- First reduction of a robot's turning base, 6:1 from the motor.
- Driven by a pinion of module 4, 20 teeth, 20° pressure angle and 44 mm width, at 280 mm centres.
- Sits on a hollow reducer shaft: a flat face 180 across, a register 124 in diameter and 8 high, and eight M8 threads 22 deep on a 156 mm circle.
- A fixed cable tube, 100 mm across, rises through the middle.
- Peak motor torque is 110 N·m, in both directions; the gear turns at up to 500 rpm.
- Runs in grease, in a closed room 662 mm across.
- 60 pieces a year.

Six to one on a 20-tooth pinion means 120 teeth, 480 mm on the pitch circle. The tooth force is 110 / 0.04 = 2,750 N. I use 16MnCr5, hobbed and case hardened for wear, on a blank flame cut from plate, since a plain disc needs no forging.

The face is 40 wide, so the pinion overlaps it by 2 mm on each side and small height errors do no harm. The 124 mm bore is finished after hardening and centres the gear on the shaft's register. It also clears the cable tube by 12 mm all round.

Eight M8 screws clamp it to the shaft's face. They share 660 N·m at 78 mm radius, about 1.1 kN each, which friction carries without a key. Eight 50 mm holes take some 5 kg out of a gear of about 50 kg.

The part in CadQuery (millimetres):

```python
"""Slew gear."""

import math
import cadquery as cq

LEAD = 1  # lead-in chamfer of bores and spigots
CLEAR = {5: 5.5, 6: 6.6, 8: 9, 10: 11, 12: 13.5, 16: 17.5, 20: 22}  # ISO 273 medium clearance holes


def polar(r, angle):
    return r * math.cos(angle), r * math.sin(angle)


MODULE = 4
PRESSURE_ANGLE = 20
BACKLASH = 0.2
SLEW_TEETH = 120
GEAR_WIDTH = 40


def half_tooth(teeth, module, r, backlash=BACKLASH):
    """Half the angle that an involute tooth fills at radius r."""
    involute = lambda angle: math.tan(angle) - angle
    base = module * teeth / 2 * math.cos(math.radians(PRESSURE_ANGLE))
    return (math.pi / 2 - backlash / module) / teeth + involute(math.radians(PRESSURE_ANGLE)) - involute(math.acos(min(base / r, 1)))


def toothed(teeth):
    """The sketch of a spur gear, with a tooth on +x."""
    tip, root = MODULE * (teeth / 2 + 1), MODULE * (teeth / 2 - 1.25)
    radii = [root + (tip - root) * share for share in (0, 0.12, 0.35, 0.65, 1)]
    step, gap = 2 * math.pi / teeth, half_tooth(teeth, MODULE, root)
    sketch = cq.Workplane("XY").moveTo(*polar(root, -gap))
    for k in range(teeth):
        rising, falling = ([polar(r, k * step + side * half_tooth(teeth, MODULE, r)) for r in radii] for side in (-1, 1))
        sketch = (
            sketch.spline(rising[1:], includeCurrent=True)
            .threePointArc(polar(tip, k * step), falling[-1])
            .spline(falling[-2::-1], includeCurrent=True)
            .threePointArc(polar(root, (k + 0.5) * step), polar(root, (k + 1) * step - gap))
        )
    return sketch.close()


SLEW_GEAR_BORE = 124

gear = (
    toothed(SLEW_TEETH)
    .extrude(GEAR_WIDTH)
    .faces(">Z")
    .workplane(origin=(0, 0, GEAR_WIDTH))
    .hole(SLEW_GEAR_BORE)
)

# lead-in of the bore, on the underside
reach = SLEW_GEAR_BORE / 2 + 1
gear = gear.edges(cq.selectors.BoxSelector((-reach, -reach, -1), (reach, reach, 1), boundingbox=True)).chamfer(LEAD)

# bolt circle and lightening holes
gear = (
    gear.faces(">Z")
    .workplane(origin=(0, 0, GEAR_WIDTH))
    .polarArray(78, 22.5, 360, 8)
    .hole(CLEAR[8])
    .faces(">Z")
    .workplane(origin=(0, 0, GEAR_WIDTH))
    .polarArray(160, 22.5, 360, 8)
    .hole(50)
)

result = gear
```
